- Front end of a gas-over-oil cylinder that balances a robot arm. Peak 182 bar on the rod's side.
- Datum: the barrel's front end on the cylinder's axis; x forward, z up.
- Barrel: 76 mm outside, bore 63, with an O-ring on its outside just behind the end.
- Rod: 36 mm, always moving; rod seal 44 × 7, bush 40 × 30, wiper 44 × 5, and bellows 56 mm across.
- Four M12 tie rods at y, z = ±35.
- Two 1 l accumulators, M18 × 1.5, lying rearward beside the barrel at y = ±54, z = 86.
- Pressure gauge, filling coupling and oil filler, all M16 × 1.5.
- A plastic hood rests on it at z = 150, with two M6 at x = 20, y = ±27.
- Dusty surroundings; 1,500 a year.

This piece is end cap, rod guide and oil manifold in one, so no pipe joins the barrel to the accumulators. It is milled from a 7075-T6 block, 160 × 200 × 55 mm, and black anodised.

The barrel enters 8 mm, past a lead-in that guides its O-ring. Barrel seat, seal and bush bores are cut in one set-up so that the rod runs true. In front of the bush come the wiper and the bellows seat, each in its own step.

Working pressure keeps the rod seal in its seat, but that seat is open toward the barrel's bore, and while the cylinder is empty a rod going in could drag the seal out. So three M3 threads, 6 mm deep on a 54 mm circle round the seal, take a steel ring 38 × 60 × 3 mm that is recessed 1 mm over the seal and cut away at the oil hole. The ring and its three M3 × 8 button screws are asked of the cylinder's designer. They stand 4.7 mm into the barrel; within the arm's range the piston stays 42 mm off the head.

Oil leaves the barrel's end by a 6 mm hole, rises through a 9 mm bore and reaches a 12 mm cross gallery at z = 86. Both accumulators, the gauge and the coupling open into it, and the filler sits on top of the riser.

Pressure reaches the O-ring's diameter, so it pushes the head off with 18.2 × 3,519 mm² = 64 kN. Each tie rod takes 16 kN, through a 13 mm hole.

The model, in CadQuery:

```python
"""Cylinder head; x counts from the cylinder's rear pivot, so the barrel's front end lies at x = 338."""

import math
import cadquery as cq

FORE = (1, 0, 0)
AFT = (-1, 0, 0)
LEFT = (0, 1, 0)
RIGHT = (0, -1, 0)
UP = (0, 0, 1)
LEAD_IN, LEAD_ANGLE = 0.8, 30  # chamfer at the mouth of the barrel seat
COARSE = {3: 0.5, 6: 1}
POINT = 118  # drill point

BARREL_D = 76
ROD_D = 36
BARREL_X = 338
HEAD_X = (330, 385)
TIE = 35
ROD_BUSH_X = HEAD_X[1] - 10
ACCUMULATOR_AT = (54, 86)
HOOD_TOP = 150
HOOD_SCREWS = [(358, 27), (358, -27)]
GALLERY_X = HOOD_SCREWS[0][0]


def tap_drill(d, depth, pitch):
    """Diameter and depth of the hole under a thread."""
    return round(d - pitch + 0.01, 1), depth + 3 * pitch


def holes(spots, way, d, depth, kind="drill", pitch=None):
    """Tools for equal holes whose mouths at `spots` look toward `way`."""
    r, cone = d / 2, 1 / math.tan(math.radians(POINT / 2))
    profile = [(0, 0.5), (r, 0.5), (r, -depth)]
    if kind == "tap":
        drill_d, drill_depth = tap_drill(d, depth, pitch or COARSE[d])
        profile += [(drill_d / 2, -depth), (drill_d / 2, -drill_depth), (0, -drill_depth - cone * drill_d / 2)]
    else:
        profile += [(0, -depth - (0 if kind == "flat" else cone * r))]
    tool = cq.Workplane("XZ").polyline(profile).close().revolve(360, (0, 0, 0), (0, 1, 0)).val()
    return cq.Workplane().newObject([tool.moved(cq.Plane(origin=p, normal=way).location) for p in spots])


HEAD_OUTLINE = [(s * y, z) for s in (1, -1) for y, z in [(50, -50), (80, 55), (80, 112), (42, HOOD_TOP)][::s]]

# half section (x, radius) of the way through the head
BORE = [
    (HEAD_X[0], 0),
    # barrel seat
    (HEAD_X[0], BARREL_D / 2 + LEAD_IN),
    (HEAD_X[0] + LEAD_IN / math.tan(math.radians(LEAD_ANGLE)), BARREL_D / 2),
    (BARREL_X, BARREL_D / 2),
    # rod seal
    (BARREL_X, ROD_D / 2 + 4),
    (BARREL_X + 7, ROD_D / 2 + 4),
    # rod bush H7
    (BARREL_X + 7, ROD_D / 2 + 2),
    (ROD_BUSH_X, ROD_D / 2 + 2),
    # rod way
    (ROD_BUSH_X, (ROD_D + 1) / 2),
    (HEAD_X[1] - 8, (ROD_D + 1) / 2),
    # wiper
    (HEAD_X[1] - 8, ROD_D / 2 + 4),
    (HEAD_X[1] - 3, ROD_D / 2 + 4),
    # bellows seat
    (HEAD_X[1] - 3, 28),
    (HEAD_X[1], 28),
    (HEAD_X[1], 0),
]

head = (
    cq.Workplane("YZ", origin=(HEAD_X[0], 0, 0))
    .polyline(HEAD_OUTLINE)
    .close()
    .extrude(HEAD_X[1] - HEAD_X[0])
    .edges("|X")
    .fillet(10)
)
head = head.cut(cq.Workplane("XY").polyline(BORE).close().revolve(360, (0, 0, 0), FORE))

# hood screws
head = head.cut(holes([(*p, HOOD_TOP) for p in HOOD_SCREWS], UP, 6, 12, "tap"))
# tie rods
head = head.cut(holes([(HEAD_X[0], y, z) for y in (TIE, -TIE) for z in (TIE, -TIE)], AFT, 13, 56))
# accumulator ports
head = head.cut(
    holes([(HEAD_X[0], s * ACCUMULATOR_AT[0], ACCUMULATOR_AT[1]) for s in (1, -1)], AFT, 18, 26, "tap", 1.5)
)
# oil port
head = head.cut(holes([(BARREL_X, 0, 27.5)], AFT, 6, 22))
# seal ring screws, for the ring that keeps the rod seal in its seat
head = head.cut(
    holes([(BARREL_X, y, z) for y, z in ((0, -27), (23.38, 13.5), (-23.38, 13.5))], AFT, 3, 6, "tap")
)
# filler with its spot face, and riser
head = head.cut(holes([(GALLERY_X, 0, HOOD_TOP)], UP, 24, 5, "flat"))
head = head.cut(holes([(GALLERY_X, 0, HOOD_TOP - 5)], UP, 16, 14, "tap", 1.5))
head = head.cut(holes([(GALLERY_X, 0, HOOD_TOP - 20)], UP, 9, 102))
# gauge port, valve port and the gallery between them
head = head.cut(holes([(GALLERY_X, 80, ACCUMULATOR_AT[1])], LEFT, 16, 14, "tap", 1.5))
head = head.cut(holes([(GALLERY_X, -80, ACCUMULATOR_AT[1])], RIGHT, 16, 14, "tap", 1.5))
head = head.cut(holes([(GALLERY_X, 66, ACCUMULATOR_AT[1])], LEFT, 12, 128))

result = head
```
